The telescope of a glazing robot slides out of a welded steel boom. At the boom's mouth it needs a sideways bearing on each wall. The job is that bearing; 240 a year.

- The boom's wall is 8 mm plate, and the sliding tube's side lies 9 mm from its inner face.
- The tube is 140 mm high with 9 mm corners, so 122 mm of its side is flat.
- A 1 mm shim lies behind the bearing; to take up scatter it may be anything from 0 to 2 mm, and 0.3 mm of play must remain at the tube.
- A 2 mm cover plate lies on the wall's outside.
- When a full pane is swung aside, the tube twists in the mouth with up to 9 kN·m. It presses on the upper half of one bearing and the lower half of the opposite one.
- The tube moves at 50 mm/s, outdoors, with dust about.
- It must be replaceable, and must still slide safely after 2.5 mm of wear.

Twist makes this a highly loaded pad. It is 120 mm high, just inside the tube's flat, and 182 mm long. The pressure on a half pad rises toward the edge, so the two forces act about 80 mm apart: 9 / 0.08 = 112 kN. Between the chamfers at its ends, over 176 × 60 mm, that is 11 MPa on average and about 21 at the edge. I choose phosphor bronze for that, as a plastic pad would creep.

Such bronze must run greased, so the tube's sides are wiped clean and brushed with grease at every service. Square ends would scrape the grease off, so both ends of the pad's sliding face have a 3 mm × 45° chamfer, which outlasts the 2.5 mm of wear and raises the pressure by only 3%.

The 9 mm gap, less shim and play, leaves 7.7 mm of thickness. The pad is milled from plate.

Twelve M8 holes are tapped through it, eight round the rim and four nearer the middle, so it is screwed on from outside the boom. An M8 × 16 screw passes cover, wall and shim, and ends 5 mm into the bronze. That leaves 2.7 mm to wear before the tube could touch steel. With a thinner shim the screw goes deeper: with none it ends 6 mm in and leaves only 1.7 mm, too little for the 2.5 mm of wear. So whatever the shim lacks of 1 mm is laid under the cover plate instead.

CAD program (OpenSCAD, mm):

```openscad
// Mouth pad.

$fn = 96;
eps = 0.01;

SHIM = 1;
MOUTH_PAD = [182, 120];
MOUTH_SCREWS = concat(
    [for (x = [-75, 0, 75]) for (z = [-45, 0, 45]) if ([x, z] != [0, 0]) [x, z]],
    [for (x = [-48, 48]) for (z = [-24, 24]) [x, z]]
);
PAD_ROOM = 8.7;
LEAD_IN = 3;  // chamfer at both ends of the sliding face: it keeps the grease on the tube, and outlasts 2.5 of wear

size = MOUTH_PAD;
thick = PAD_ROOM - SHIM;
d = 8;
points = MOUTH_SCREWS;

// Round holes down through the sheet.
module holes(d, points) {
    for (p = points)
        translate([p[0], p[1], -thick - eps])
            cylinder(d = d, h = thick + 2 * eps);
}

// The sheet from the side, with its top at z = 0.
module profile() {
    x = size[0] / 2;
    polygon([
        [-x, 0],
        [-x, LEAD_IN - thick],
        [LEAD_IN - x, -thick],
        [x - LEAD_IN, -thick],
        [x, LEAD_IN - thick],
        [x, 0]
    ]);
}

difference() {
    rotate([90, 0, 0])
        linear_extrude(height = size[1], center = true)
            profile();  // the tube slides along x, under the pad
    holes(d, points);
}
```
